At the back of a robot vacuum, two of these take 2 A at 20 V from sprung leaves in its charging station. Each sits on a screw boss and is held by a 2.9 mm thread-forming screw. From the screw's axis, the leaf should meet a flat upright face 7 mm to the rear; it touches about 5.5 mm above the boss, is 8 mm wide and presses with 1.4 N. The robot may park up to 3 mm to either side. A sensor stands 15 mm to one side of the screw, and the opening in the robot's wall ends 9 mm to the other side and 10.5 mm above the boss. The charging wire joins at the front. Damp air, mop water and daily wiping by the leaf are normal. 120,000 pieces a year.

A bent strip gives a seat for the screw and a face for the leaf in one piece. At 120,000 a year a progressive die pierces, trims, bends and cuts it off. I choose brass C260, which bends well and conducts far better than steel, with 5 µm of nickel against damp and wear.

The strip is 14 mm wide. An 8 mm leaf then stays fully on it with 3 mm of error either way, and 2 mm are left to the edge of the opening.

The foot is 12.5 mm long with a 3.2 mm hole, and 5.5 mm of it lie in front of the screw's axis for the wire. The upright reaches 9.5 mm, so the leaf lands about its middle, clear of the 1 mm bend. At 0.5 mm thick the resistance is about 0.2 milliohm, and 2 A makes less than 1 mW of heat.

CAD program (FreeCAD, mm):

```python
"""Robot contact."""

import FreeCAD as App
import Part
from FreeCAD import Vector
from math import cos, radians, sin

CONTACT_Y = 173.5
SMALL = (6, 2.3, 3.2)

CONTACT_SCREW_Y = 166.5

CONTACT = dict(thickness=0.5, width=14, radius=1, foot=12.5, height=9.5)


def make_robot_contact():
    t, reach = CONTACT["thickness"], CONTACT_Y - CONTACT_SCREW_Y
    width, height = CONTACT["width"], CONTACT["height"]
    inner, outer = CONTACT["radius"], CONTACT["radius"] + t
    heel = reach - CONTACT["foot"]
    x = -width / 2

    def on_bend(radius, angle):
        a = radians(angle)
        return Vector(x, reach - outer + radius * cos(a), outer + radius * sin(a))

    # side profile of the bent strip, anticlockwise from the end of the foot
    p1 = Vector(x, heel, 0)
    p2 = on_bend(outer, -90)
    p3 = on_bend(outer, 0)
    p4 = Vector(x, reach, height)
    p5 = Vector(x, reach - t, height)
    p6 = on_bend(inner, 0)
    p7 = on_bend(inner, -90)
    p8 = Vector(x, heel, t)
    profile = Part.Wire([
        Part.LineSegment(p1, p2).toShape(),
        Part.Arc(p2, on_bend(outer, -45), p3).toShape(),
        Part.LineSegment(p3, p4).toShape(),
        Part.LineSegment(p4, p5).toShape(),
        Part.LineSegment(p5, p6).toShape(),
        Part.Arc(p6, on_bend(inner, -45), p7).toShape(),
        Part.LineSegment(p7, p8).toShape(),
        Part.LineSegment(p8, p1).toShape(),
    ])
    contact = Part.Face(profile).extrude(Vector(width, 0, 0))

    return contact.cut(Part.makeCylinder(SMALL[2] / 2, t))


result = make_robot_contact()
Part.show(result)
```
